- Four of these hold the upper plate of a mobile robot's base above its lower deck.
- Deck top to plate underside: 109 mm. The pillars stand at the corners of a 328 × 252 mm rectangle.
- The deck is 3 mm thick and the plate 5 mm. Both have a 6.6 mm hole on each pillar's axis, reached from below and from above.
- Load on each: up to 350 N of pull or push, and 30 N sideways, from springs under the plate and a push high on the robot.
- Room: 28 mm diameter round the axis.
- Dry, indoors. 400 a year.

The pillar sets a distance and carries little, so a plain round bar does it. I turn it from 16 mm 6061 aluminium, faced to 109 mm; the faced ends keep plate and deck parallel.

Both ends are tapped M6, 14 mm deep, so one screw from each side holds it and no nut has to be reached between the plates. The drill runs 3 mm deeper for the tap's point.

The tapped end is the weakest section: π/4 × (16² − 6²) = 173 mm², so 350 N gives 2 MPa. The sideways 30 N bends each end with 30 × 54.5 = 1.6 N m, about 4 MPa more. The diameter is therefore set by a good seat round the 6.6 mm holes, not by strength. Both ends have the same thread and a 0.5 mm chamfer, so it fits either way up.

CAD program (build123d, mm):

```python
"""Pillar. It stands on the deck's top at z = 0; DECK_Z and PLATE_Z are the undersides of deck and plate above the floor."""

from build123d import *

PITCH = {2: 0.4, 2.5: 0.45, 3: 0.5, 4: 0.7, 5: 0.8, 6: 1.0}  # ISO metric coarse
LEAD_IN = 0.5
PAN_T = 3
DECK_Z = 93
PLATE_Z = 205
PILLAR_D = 16
END_TAP = 14
DECK_UP = DECK_Z + PAN_T
PILLAR_L = PLATE_Z - DECK_UP
UP = (0, 0, 1)
DOWN = (0, 0, -1)
ON_BASE = (Align.CENTER, Align.CENTER, Align.MIN)
BELOW = (Align.CENTER, Align.CENTER, Align.MAX)


def facing(way, *points):
    """Places on a face, each with its z axis pointing out of the work."""
    return [Plane(p, z_dir=way).location for p in points]


def bore(places, d, depth):
    with Locations(*places):
        Cylinder(d / 2, depth, align=BELOW, mode=Mode.SUBTRACT)


def tap(places, d, depth):
    """A blind thread, and its drill three pitches deeper."""
    bore(places, d, depth)
    bore(places, d - PITCH[d], depth + 3 * PITCH[d])


with BuildPart() as pillar:
    Cylinder(PILLAR_D / 2, PILLAR_L, align=ON_BASE)
    chamfer(pillar.edges().filter_by(GeomType.CIRCLE), LEAD_IN)
    tap(facing(DOWN, (0, 0, 0)) + facing(UP, (0, 0, PILLAR_L)), 6, END_TAP)

result = pillar.part
```
